Job: hang a heat shield, with the combustion tube inside it, from the side seams of a heater's barrel. There are four places, two a side, all to use the same part: 80,000 a year.

From the barrel's axis: the shield is galvanised, 91.5 mm in outside radius. The barrel's halves meet in side flanges at axis height, with 0.8 mm between them. The lower flange is flat from about 104 to 116 mm out. The upper one has a downturned lip, whose inner face is at 118 mm.

The lower flange's edge has notches, open from 113 mm outward. They are 24 mm long at the outlet end and 20.6 at the burner end. The parts must locate the shield lengthwise at the burner end and let it grow at the other. Worst load is about 10 N each, and 20 N over bumps. The shield runs warm.

The flanges leave 0.8 mm, so 0.8 mm sheet fills the gap and is held when the barrel closes. I use galvanised steel, the same as the shield it is spot welded to.

The part has three sections. A curved foot follows the shield for about 15 mm, just above axis height. A flat arm runs out over the lower flange. At 114.4 mm a 6 mm lip turns down through the notch.

The width does the locating. At 20 mm it has only 0.6 mm of play in the burner-end notch, and 4 mm in the other, so the shield can grow there.

With 20 N on it, the arm bends over about 12 mm between shield and flange. That gives 240 N·mm on a 20 × 0.8 section, or about 110 MPa, which this sheet stands. A progressive die blanks and folds it.

The model, in CadQuery:

```python
"""Chamber hanger."""

from math import cos, radians, sin
import cadquery as cq

LOWER_REACH = 116
HOT_T = 0.8
SHIELD_R = 91.5
HANGER_W = 20


def polar(r, angle):
    return r * cos(radians(angle)), r * sin(radians(angle))


def corner(r, z, start):
    """Point at height z on the tangent to the radius r at angle start."""
    return (r - z * sin(radians(start))) / cos(radians(start)), z


def tail(r, end, length):
    """End of the straight run that leaves the radius r at angle end."""
    x, y = polar(r, end)
    return x - length * sin(radians(end)), y + length * cos(radians(end))


def rolled_sheet(r, t, start, end, reach, lip, width):
    """Sheet on the mid radius r from angle start to end, with a flange and a lip."""
    h = t / 2
    middle = (start + end) / 2
    upper_root = corner(r + h, h, start)
    lower_root = corner(r - h, -h, start)
    upper_lip = (reach + h, h)
    lower_lip = (reach - h, -h)

    body = (
        cq.Workplane("YZ")
        .moveTo(reach + h, -lip)
        .lineTo(*upper_lip)
        .lineTo(*upper_root)
        .lineTo(*polar(r + h, start))
        .threePointArc(polar(r + h, middle), polar(r + h, end))
        .lineTo(*tail(r + h, end, 1.5 * t))
        .lineTo(*tail(r - h, end, 1.5 * t))
        .lineTo(*polar(r - h, end))
        .threePointArc(polar(r - h, middle), polar(r - h, start))
        .lineTo(*lower_root)
        .lineTo(*lower_lip)
        .lineTo(reach - h, -lip)
        .close()
        .extrude(width / 2, both=True)
    )

    # Bends with a mid radius of 1.5 * t
    def bend_edges(a, b):
        return cq.selectors.NearestToPointSelector((0, *a)) + cq.selectors.NearestToPointSelector((0, *b))

    body = body.edges("|X").edges(bend_edges(upper_root, lower_lip)).fillet(1.5 * t - h)
    return body.edges("|X").edges(bend_edges(lower_root, upper_lip)).fillet(1.5 * t + h)


hanger = rolled_sheet(SHIELD_R + HOT_T / 2, HOT_T, 2.5, 12, LOWER_REACH - 1.6, 6, HANGER_W)

result = hanger
```
